This block gives lift under the port after quarter of an underwater vehicle's cover: at least 3 kg in sea water, unchanged at 350 m.

Datum: the deck's top, on the centre line amidships; x to port, y aft. A 12 mm stud stands at (155, 270), a screw head 8.5 mm across and 5 high at (155, 330). A round housing reaches out to x = 65.

The cover's inside at deck level runs from (90, 76) to (259, 132), (259, 364) and (110, 390), its outer corners rounded by 31 and 41 mm. Its walls lean in by 3°. They round into a flat top 123 mm up through quarter ellipses, width by height: 24 x 37 forward, 35 x 61 outboard, 45 x 55 astern. Round the stud the cover dips to 118 mm. It dips as low round a forked opening, whose port prong reaches over the block as far as x = 123 and y = 246.

It drops in from above and must not turn. Twelve a year.

Lift is volume times the difference in density. About 5.3 litres of rigid closed-cell foam at 300 kg/m³ give 5.3 x (1.025 - 0.3) = 3.8 kg, and this grade bears 350 m.

The block fills the space under the cover. It is milled with a flat cutter in 14 terraces instead of a smooth surface, which nobody sees. The steps are 22 mm high where the wall is nearly straight and shrink to 2 mm over the shoulder. Each terrace is cut to the cover's outline at its own top, less 2 mm, so no edge touches the wall.

The top is at 118 mm, where the cover's dip holds it down. A 12.5 mm hole takes the stud, and a blind hole of 9 x 7 mm fits over the screw head and stops the block from turning. The inner face stands at x = 74, which leaves 9 mm beside the housing.

The model, in CadQuery:

```python
"""Port stern float."""

import math
import cadquery as cq

PLATE = 20
DECK_Z = 218
DECK_TOP = DECK_Z + PLATE
COVER_TOP, COVER_WALL, COVER_DRAFT = 364, 3, 3
SHOULDERS = {"bow": (84, 84), "side": (38, 64), "notch": (27, 40), "stern": (48, 58)}  # width and height of the rounding along each kind of edge
COVER_HALF = [(68, -165, 52, "notch"), (68, -395, 40, "bow"), (172, -386, 280, "bow"), (262, -368, 26, "side"), (262, -130, 34, "notch"),
              (93, -74, 60, "notch"), (93, 74, 60, "notch"), (262, 130, 34, "side"), (262, 366, 44, "stern"), (110, 393, 400, "stern")]  # corner, its radius, and the edge that follows
STUDS = [(s * 155, y) for y in (-240, 270) for s in (1, -1)]
PEGS, PEG_HOLE = [(x, math.copysign(330, y)) for x, y in STUDS], (9, 7)  # screw heads that keep the foam from turning about its stud
STUD_D = 12
DIMPLE = 5
STUD_TOP = COVER_TOP - DIMPLE
FOAM_STEPS, FOAM_GAP = (22, 44, 54, 62, 70, 78, 86, 93, 99, 104, 109, 113, 116, STUD_TOP - COVER_WALL - DECK_TOP), 2  # heights of the terraces under the cover
FOAM_INSIDE = 74  # the stern blocks' inner face


def both_sides(half):
    return [*half, *[(-x, *rest) for x, *rest in reversed(half)]]


def outline(corners, z):
    """A closed wire at height z through corners (u, v, radius)."""
    spots, arcs = [cq.Vector(*c[:2]) for c in corners], []
    for k, here in enumerate(spots):
        back, on = (spots[k - 1] - here).normalized(), (spots[(k + 1) % len(spots)] - here).normalized()
        radius, half = corners[k][2], back.getAngle(on) / 2
        reach = radius / math.tan(half)
        middle = here + (back + on).normalized() * (radius / math.sin(half) - radius)
        arcs.append((here + back * reach, middle, here + on * reach))
    start = arcs[-1][2]
    wire = cq.Workplane("XY", origin=(0, 0, z)).moveTo(start.x, start.y)
    for first, middle, last in arcs:
        wire = wire.lineTo(first.x, first.y).threePointArc(middle, last)
    return wire.close()


def inset(corners, gaps):
    """The corners of an anticlockwise outline whose edges have each moved in by their gap."""
    spots, moved = [cq.Vector(*c[:2]) for c in corners], []
    for k, here in enumerate(spots):
        a, b = (here - spots[k - 1]).normalized(), (spots[(k + 1) % len(spots)] - here).normalized()
        turn = a.cross(b).z
        spot = here + (b * gaps[k - 1] - a * gaps[k]) * (1 / turn)
        moved.append((spot.x, spot.y, turn > 0))
    return moved


def cover_gaps(z, wall):
    """How far each kind of edge has drawn in at the height z."""
    lean, gaps = (z - DECK_TOP) * math.tan(math.radians(COVER_DRAFT)), {}
    for kind, (wide, high) in SHOULDERS.items():
        rise = min(max(z - COVER_TOP + high, 0) / (high - wall), 1)
        gaps[kind] = lean + wall + (wide - wall) * (1 - math.sqrt(1 - rise**2))
    return gaps


def cover_plan(z, wall):
    """The corners of the cover's level section at z, `wall` inside its outer face."""
    corners, kinds = both_sides(COVER_HALF), [c[3] for c in COVER_HALF]
    drawn_in = cover_gaps(z, wall)
    gaps = [drawn_in[kind] for kind in [*kinds, *reversed(kinds[:-1]), "notch"]]
    plan = []
    for k, (x, y, convex) in enumerate(inset(corners, gaps)):
        gap = min(gaps[k - 1], gaps[k])
        plan.append((x, y, corners[k][2] - wall - 0.3 * (gap - wall) if convex else corners[k][2] + gap))
    return plan


def foam_plan(height):
    """The outline of the port stern block's terrace whose top lies at this height."""
    plan = cover_plan(DECK_TOP + height, COVER_WALL + FOAM_GAP)
    (x0, y0, _), outer, quarter, (x1, y1, _) = plan[6:10]
    return [(FOAM_INSIDE, y0 + 24, 12), (x0 + 40, y0 + 40 * (outer[1] - y0) / (outer[0] - x0), 30), outer, quarter, (FOAM_INSIDE, y1 - 2, 12)]


foam = cq.Workplane("XY")
for low, high in zip((0, *FOAM_STEPS), FOAM_STEPS):
    foam = foam.union(outline(foam_plan(high), low).extrude(high - low))

# the stud's hole goes right through
stud, peg = STUDS[2], PEGS[2]
foam = foam.cut(cq.Workplane("XY", origin=(*stud, -1)).circle((STUD_D + 0.5) / 2).extrude(FOAM_STEPS[-1] + 2))

# the peg's hole ends in the drill's point
r, depth = PEG_HOLE[0] / 2, PEG_HOLE[1]
peg_hole = (
    cq.Workplane("XZ", origin=(*peg, 0))
    .polyline([(0, 0), (r, 0), (r, depth), (0, depth + 0.6 * r)])
    .close()
    .revolve(360, (0, 0), (0, 1))
)
foam = foam.cut(peg_hole)

result = foam
```
